The column carries and encloses the lift of a bench-side robot. It stands on a foot plate and is closed by a cap.

z is from the foot, x from the column's axis toward the arm, y across.

- **Ball guide:** 1,020 mm long, z = 375 to 1,395, M6 threads every 120 mm in its back.
- **Slide:** from the guide's back to the arm's mounting face it measures 111 mm, and that face must stand 3 mm outside the column. Two 10 mm walls at y = ±29.5 lead out to it. A separate 46 mm strip covers the opening between them.
- **Belt drive:** at the guide's seat it fills y = -66 to 67. The belt's fork reaches z = 1,425 and needs 10 mm above it. The motor sits below the guide.
- **Connector panel:** 60 x 113 mm, 2 mm thick, on the aisle side from z = 15, centred on x = 5, removable with its board.
- **Motor mount and end stops:** they stand on the guide's seat. The mount takes two M5 screws at y = 37, z = 276 and 328; each end stop takes two M6 screws at y = ±12, z = 355 and 1,415.
- **Energy chain:** its fixed bracket lies on the guide's seat, held from inside by two M4 screws at y = -47.5, z = 858 and 872.

The benches begin 150 mm from the axis, and ducts hang 1,710 mm above the foot. The arm's weight gives 43 N m; somebody stopping the column at its top raises that to 178 N m at the foot. Ethanol wiping. 60 a year.

Guide seat, walls and screw ports run the full height, so the column is extruded in 6063-T6. It is sawn to 1,435 mm, which gives the fork its 10 mm, then the window is routed and the outside powder coated.

The back wall is 8 mm thick and is the guide's seat; countersunk screws enter from outside and lie flush. With the slide's 111 mm, less the 3 mm outside, the column is 116 mm deep. The other walls are 4 mm.

The front is open for 72 mm. Together with the strip that leaves two 13 mm slots, and 1.5 mm on each side of the slide's walls.

The 13 mm square corners hold ports, tapped M6 at both ends for foot and cap. Two ribs inside the aisle wall become the window's corner lugs, which take the panel's M3 screws.

At the window the section modulus is about 70,000 mm³, so 178 N m gives 2.5 MPa. Under the arm's 43 N m at the top the column bends about 0.1 mm.

The part in CadQuery (millimetres):

```python
"""Column."""

import cadquery as cq

SEAT_T = 8
GUIDE_U, LIFT_GUIDE, GUIDE_PITCH = 40, 1020, 120
BUFFER = (15, 20)
OVERRUN = 10
END_STOP = (20, 40, 38)
END_STOP_PITCH = 24
MOTOR_GAP = 73
MOTOR_V = 32
MOUNT = (64, 10, 44)
MOUNT_PITCH = 52
CHAIN = (26, 15)
CHAIN_HOLES = (-25, -11)
COLUMN_W = 116
COLUMN_D = 164
COLUMN_BULGE = 8
COLUMN_H = 1435
WINDOW_X = 5
WINDOW_W = 60
WINDOW_Z = (15, 128)
WINDOW_CORNER = 4
PANEL_Y = -84
PANEL_T = 2
PANEL_LUG = (9, 8)
STRIP_W = 46
SLIDE_WALL = 10
BOARD_Z = sum(WINDOW_Z) / 2
SLIDE_GAP = 1.5
SEAT_X, SLIDE_Y = SEAT_T - COLUMN_W / 2, STRIP_W / 2 + SLIDE_GAP + SLIDE_WALL / 2
LID_T = 3
HOUSING_H = 67
SLIDE_L = HOUSING_H + LID_T
SIDES = (-1, 1)
CORE, CLEAR = {6: 5}, {5: 5.5, 6: 6.6}
CHAIN_U = GUIDE_U + (LIFT_GUIDE + SLIDE_L) / 2 + 3
CHAIN_V = -SLIDE_Y - (SLIDE_WALL + CHAIN[0]) / 2


def about(size, middle=0):
    return middle - size / 2, middle + size / 2


def prism(u, v):
    """A full-height block between the limits u and v."""
    return (cq.Workplane("XY").center(sum(u) / 2, sum(v) / 2)
            .rect(u[1] - u[0], v[1] - v[0]).extrude(COLUMN_H))


def bulged(width, depth, bulge, lip=0):
    """A full-height body whose sides at -y and +y are bowed between flat lips."""
    body = cq.Workplane("XY").rect(width, depth).extrude(COLUMN_H)
    for s in SIDES:
        bow = (cq.Workplane("XY").moveTo(lip - width / 2, s * depth / 2)
               .threePointArc((0, s * (depth / 2 + bulge)), (width / 2 - lip, s * depth / 2))
               .close().extrude(COLUMN_H))
        body = body.union(bow)
    return body


def window(width, height, y):
    """A rounded cutter for the aisle wall, from y outwards."""
    return (cq.Workplane("XZ", origin=(WINDOW_X, y, BOARD_Z))
            .rect(width, height).extrude(20)
            .edges("|Y").fillet(WINDOW_CORNER))


def axis_holes(guide):
    """Where guide, motor mount and end stops are screwed on: u down from the column's top, v along y."""
    count = guide // GUIDE_PITCH + 1
    middle = GUIDE_U + guide / 2
    screws = [(middle + (i - (count - 1) / 2) * GUIDE_PITCH, 0) for i in range(count)]
    mount = [(u, MOTOR_V + MOUNT[1] / 2) for u in about(MOUNT_PITCH, GUIDE_U + guide + MOTOR_GAP)]
    reach = guide + 2 * (BUFFER[1] - OVERRUN) + END_STOP[0]
    reach = guide + 2 * (BUFFER[1] - OVERRUN + END_STOP[0] / 2)
    ends = [(u, v) for u in about(reach, middle) for v in about(END_STOP_PITCH)]
    return screws, mount, ends


# The extruded section
column = (bulged(COLUMN_W, COLUMN_D, COLUMN_BULGE, 6)
          .cut(bulged(COLUMN_W - 26, COLUMN_D - 4, COLUMN_BULGE - 2))
          .cut(prism((SEAT_X, COLUMN_W / 2 - 4), about(COLUMN_D - 26))))
for s in SIDES:
    lug = prism(about(PANEL_LUG[0] + 4, WINDOW_X + s * (WINDOW_W - PANEL_LUG[0] + 2) / 2),
                (PANEL_Y - 1.5, PANEL_Y + PANEL_T + PANEL_LUG[1]))
    column = column.union(lug.edges("|Z").fillet(1))
column = column.cut(prism((0, COLUMN_W), about(2 * (SLIDE_Y + SLIDE_GAP) + SLIDE_WALL)))

# Ports, threaded M6 at both ends
for d, z, length in [(CORE[6], 0, COLUMN_H), (6, 0, 28), (6, COLUMN_H - 28, 28)]:
    column = column.cut(cq.Workplane("XY", origin=(0, 0, z))
                        .rarray(COLUMN_W - 13, COLUMN_D - 13, 2, 2).circle(d / 2).extrude(length))

# The window less a lug in each corner; panel and board come out through it
window_h = WINDOW_Z[1] - WINDOW_Z[0]
opening = (window(WINDOW_W - 2 * PANEL_LUG[0], window_h, 10 - COLUMN_D / 2)
           .union(window(WINDOW_W, window_h - 2 * PANEL_LUG[0], 10 - COLUMN_D / 2)))
column = column.cut(window(WINDOW_W, window_h, PANEL_Y + PANEL_T)).cut(opening)

# Countersunk screws for guide, end stops and motor mount
seat = cq.Workplane("ZY", origin=(-COLUMN_W / 2, 0, 0))
screws, mount, ends = axis_holes(LIFT_GUIDE)
for m, places in [(6, screws + ends), (5, mount)]:
    column = (column.copyWorkplane(seat)
              .pushPoints([(COLUMN_H - u, v) for u, v in places])
              .cskHole(CLEAR[m], round(2.24 * m, 2), 90, SEAT_T + 3))

# M4 threads for the chain
column = (column.copyWorkplane(seat)
          .pushPoints([(COLUMN_H - CHAIN_U - u, CHAIN_V) for u in CHAIN_HOLES])
          .hole(4, SEAT_T + 2))

# M3 threads for the panel
column = (column.copyWorkplane(cq.Workplane("XZ", origin=(WINDOW_X, PANEL_Y + PANEL_T, BOARD_Z)))
          .rarray(WINDOW_W - PANEL_LUG[0] - 1, window_h - PANEL_LUG[0] - 1, 2, 2)
          .hole(3, PANEL_LUG[1] + 1))

result = column
```
